When a model submarine's inner unit slides into its tube, this plate leads the way at the front. Datum: hull axis at the plate's front face, x to port, z up.
- Tube bore: 93 to 94.3 mm, as the pipe comes.
- Floor sheet behind: two tabs, 14 x 3 mm, at x ±20, z 2 to 5.
- Side rails run past at x ±38.6 to ±40.5, 28 mm high about the axis.
- Keel below: 3 mm thick on the middle plane, from z -32 to -45.8, halved with this plate at z -39.
- A 5 mm closing rod points at the plate on the axis, through a nut fixed to the inner unit, and must not strike it. Screwed home, it ends 1.5 mm ahead of the plate.
- A key fixed in the hull, 3 mm thick at x 8 to 11, z 31 to 38, enters by 10 mm. Over its last 4 mm it tapers by 2 mm above and below. It must let the unit in upright only.
- A contact pad, 16 x 9 mm, is glued on the front at x -2, z 32; its lead's plug passes through and needs an opening of 9 x 4 mm.
- Up to 15 N sideways if the unit goes in tilted. 1,000 a year.

This plate is a gauge as much as a wall: it keeps the unit central while it slides, and refuses it when turned. All of that is outline, so it is cut by laser from 3 mm ABS, the thickness of the floor it is glued to.

Its radius is 45.8 mm. The narrowest pipe has 46.5 mm, so 0.7 mm remain all round, and the keel's lower edge lies on the same radius. The widest has 47.15 mm; there the plate sinks by 1.35 mm as it rests on the pipe.

The key's window is 5 x 9 mm, 1 mm larger than the key on each side. With the hull upright that is loose enough to find blind: in the widest pipe the plate lies up to 0.35 mm too low for the key, whose taper then lifts it. Since the window is off centre, the key meets solid plate in any other position. The rod ends 1.5 mm short of the plate, and should it come further, it has a 7 mm hole, 1 mm larger all round. Its nut sinks with the plate, so the rod still points at the hole in the widest pipe.

The floor's tabs sit in slots with 0.1 mm on each side. Notches 28.2 mm high let the rails through. The keel's notch is 3.2 mm wide and runs from z -39 down, so the two halves cross and hold each other square without glue.

The part in FreeCAD (millimetres):

```python
"""Bulkhead, drawn flat: x is to port, y is up (the brief's z), and the front face is at z = 3."""

import FreeCAD as App
import Part
from FreeCAD import Vector

PLANE_Z = 12
LEVER_ARM = 13
CLOSING_ROD_D = 5
ARM = 15
SERVO_SEAT = 15
BOW_SERVO = (26, 245, PLANE_Z - LEVER_ARM + ARM)
PLATE = 3
TRAY_Z = 2
TRAY_HALF = 38.5
SIDE_RAIL_H = 28
BULKHEAD_R, FRAME_R = 45.8, 44.5  # only bulkhead and keel touch the tube
KEEL_HALVING_Z = -39
KEY_Z = 34.5
KEY_H = 7
KEY_PLAY = 1
CONTACT_AT = (-2, 32)
TAB_X, TAB_W, TAB_PLAY = 20, 14, 0.2
PLUG_WAY = (9, 4)
SERVO_PLATE_X = BOW_SERVO[0] - SERVO_SEAT - PLATE  # starboard face of the key, which is part of the bow servo's plate in the hull


def block(x, y, width, height):
    """A block as thick as the plate, centred on (x, y)."""
    return Part.makeBox(width, height, PLATE, Vector(x - width / 2, y - height / 2, 0))


def keel_notch():
    return block(0, KEEL_HALVING_Z - FRAME_R / 2, PLATE + TAB_PLAY, FRAME_R)


def bulkhead():
    cuts = [Part.makeCylinder(CLOSING_ROD_D / 2 + 1, PLATE), keel_notch()]
    for k in (1, -1):
        cuts.append(block(k * TAB_X, TRAY_Z + PLATE / 2, TAB_W + TAB_PLAY, PLATE + TAB_PLAY))
    for x in (BULKHEAD_R, -BULKHEAD_R):  # for the side rails
        cuts.append(block(x, 0, 2 * (BULKHEAD_R - TRAY_HALF), SIDE_RAIL_H + TAB_PLAY))
    cuts.append(block(SERVO_PLATE_X + PLATE / 2, KEY_Z, PLATE + 2 * KEY_PLAY, KEY_H + 2 * KEY_PLAY))
    plug_way = block(*CONTACT_AT, *PLUG_WAY)  # for the contact pad's lead and plug
    cuts.append(plug_way.makeFillet(1, [e for e in plug_way.Edges if e.BoundBox.ZLength > PLATE / 2]))
    return Part.makeCylinder(BULKHEAD_R, PLATE).cut(cuts).removeSplitter()


result = bulkhead()
Part.show(result)
```
